The coils of a servo stator need a support on each end of the iron that guides the wire round the teeth and keeps it off the metal around it. Heights count from the iron's end face, radii from the shaft axis.

The iron has a 74 mm bore and twelve teeth, 11 mm wide, the first at 15°. Slots open 3 mm wide at the bore, widen from radius 38.2 to their full width at 40, and end at 52.8 along each tooth's line. Slot liners, 0.5 mm thick, stand 4 mm out of the iron.

Each tooth gets 32 turns of 1.22 mm wire between radii 40.3 and 52.1, building up 3.2 mm at the inner end and 6.4 mm at the outer. Wire ends must leave outward; they are joined above the coils, within radius 50.

A 73 mm rotor passes through. The casting around leaves 111.5 mm diameter up to 14.5 mm height. The winding runs near 125 °C on a 600 V link. Make 40,000 a year.

One moulding does for both ends. PBT-GF30 in a V0 grade insulates and is stiff enough to take the winding pull; its ageing at 125 °C needs a test.

A 2.5 mm plate repeats the slot shape. Over each tooth rises a saddle 7 mm high with 2.5 mm corner radii. Its sides are upright past the 4 mm liners, so the wire bends above their ends and not over them. The saddles are hollow from below, with 1.7 mm walls, because solid ones would sink and warp.

The coil tops come to 7 + 3.2 = 10.2 mm at the inner end and 13.4 mm at the outer. So the inner lips are 11 mm high and the outer rim 13.5 mm, and both hold back the last layer. Twelve notches in the rim, 4 mm wide and 3 mm deep, let the wire ends out during winding. They can't stay there: from the rim at radius 55.4 to the casting at 55.75 is only about 0.4 mm, and the wire is 1.22 mm thick. Before the casting goes on, each end must be lifted out of its notch and laid inward over the coils, or it is crushed against earthed metal. The underside is flat and serves as the parting face.

The part in build123d (millimetres):

```python
"""End insulator."""

import math
from build123d import *

SLOTS, BORE, TOOTH_W = 12, 74, 11
SLOT_OPENING, TIP_R, NECK_R, SLOT_R, SLOT_CORNER = 3, 38.2, 40, 54.15, 0.75
TOOTH_ROOT = 52.8  # the floors of the slots stand square to each tooth
HALF_PITCH = 180 / SLOTS
LINER_T = 0.5
LINER_OVERHANG = 4
INSULATOR_T, INSULATOR_R, INSULATOR_WALL, INSULATOR_H, INSULATOR_RIM, WIRE_NOTCH = 2.5, 55.6, 1.7, 13.5, 1.3, (4, 3)
INSULATOR_LIP = (38.75, 11.6, 11)  # radius, width, height
BEND_R = 3  # of the first layer of wire, round the saddles
SADDLE_H = LINER_OVERHANG + BEND_R
COIL_FROM, COIL_TO = 40.3, 52.1  # 32 turns of 1.12 mm wire, 1.22 over the enamel, in layers of 9, 9, 9 and 5


def slope(angle):
    return math.tan(math.radians(angle))


def polar(r, angle):
    return r * math.cos(math.radians(angle)), r * math.sin(math.radians(angle))


TEETH = [HALF_PITCH * (2 * k + 1) for k in range(SLOTS)]


def level(z):
    return Plane.XY.offset(z)


def outline(points, plane=Plane.XY):
    """A closed outline through (u, v), or (u, v, corner radius)."""
    with BuildSketch() as sketch:
        Polygon(*[p[:2] for p in points], align=None)
        for u, v, radius in (p for p in points if len(p) == 3):
            fillet(sketch.vertices().sort_by_distance((u, v, 0))[0], radius)
    return plane * sketch.sketch


def flank(u, inset=0):
    """Half the width of a slot at u along its middle."""
    return u * slope(HALF_PITCH) - (TOOTH_W / 2 + inset) / math.cos(math.radians(HALF_PITCH))


def slot_floor(inset=0):
    """The two corners (u, v) of half a slot's floor: at the root of the tooth, and beside the middle."""
    x, y, u = TOOTH_ROOT - inset, TOOTH_W / 2 + inset, SLOT_R - inset
    c, s = polar(1, HALF_PITCH)
    return [(x * c + y * s, x * s - y * c), (u, (x - u * c) / s)]


def both_sides(half):
    return [(u, -v, *r) for u, v, *r in half] + half[::-1]


def slot_points():
    return both_sides([(BORE / 2 - 1.5, SLOT_OPENING / 2), (TIP_R, SLOT_OPENING / 2), (NECK_R, flank(NECK_R), 0.5), *[(*p, SLOT_CORNER) for p in slot_floor()]])


def floor_outline(z, inset):
    """The floors of all slots as one outline, on the level z."""
    u, v = slot_floor(inset)[1]
    return outline([polar(math.hypot(u, v), a - HALF_PITCH + side * math.degrees(math.atan2(v, u))) for a in TEETH for side in (-1, 1)], level(z))


def saddle(x0, x1):
    """An arch over the end of a tooth, from x0 to x1 along it."""
    lean = (SADDLE_H - INSULATOR_T) * slope(1)
    points = both_sides([(INSULATOR_T, TOOTH_W / 2), (SADDLE_H, TOOTH_W / 2 - lean, BEND_R - LINER_T)])
    with BuildPart() as arch:
        extrude(outline(points, Plane((x0, 0, 0), x_dir=(0, 0, 1), z_dir=(1, 0, 0))), amount=x1 - x0, dir=(1, 0, 0))
    return arch.part


lip_r, lip_w, lip_h = INSULATOR_LIP
with BuildPart() as insulator:
    with BuildSketch():
        Circle(INSULATOR_R)
        Circle(BORE / 2 + 0.3, mode=Mode.SUBTRACT)
        with PolarLocations(0, SLOTS):
            add(outline(slot_points()), mode=Mode.SUBTRACT)
    extrude(amount=INSULATOR_T)
    # Rim and lips keep the coil heads off the shields and the rotor; the notches take the wire ends
    loft([floor_outline(INSULATOR_T, -INSULATOR_RIM), floor_outline(INSULATOR_H, 0.1 - INSULATOR_RIM)], ruled=True)
    loft([floor_outline(INSULATOR_T, 0), floor_outline(INSULATOR_H, -0.1)], ruled=True, mode=Mode.SUBTRACT)
    with BuildSketch(level(INSULATOR_T)):
        with PolarLocations(lip_r, SLOTS, HALF_PITCH):
            RectangleRounded(INSULATOR_WALL, lip_w, 0.5)
    extrude(amount=lip_h - INSULATOR_T, taper=1)
    with BuildSketch(level(INSULATOR_H)):
        with PolarLocations(SLOT_R + INSULATOR_RIM / 2, SLOTS):
            Rectangle(3 * INSULATOR_RIM, WIRE_NOTCH[0])
    extrude(amount=-WIRE_NOTCH[1], taper=5, mode=Mode.SUBTRACT)
    # Hollow saddles carry the wire over the ends of the liners
    with PolarLocations(0, SLOTS, HALF_PITCH):
        add(saddle(lip_r, TOOTH_ROOT + INSULATOR_RIM / 2))
    with BuildPart(mode=Mode.PRIVATE) as hollow:
        with BuildSketch():
            with Locations(((COIL_FROM + COIL_TO) / 2, 0)):
                RectangleRounded(COIL_TO - COIL_FROM + 1, TOOTH_W - 2 * INSULATOR_WALL, 1.2)
        extrude(amount=SADDLE_H - INSULATOR_WALL, taper=1)
        fillet(hollow.edges().group_by(Axis.Z)[-1], 0.8)
    with PolarLocations(0, SLOTS, HALF_PITCH):
        add(hollow.part, mode=Mode.SUBTRACT)

result = insulator.part
```
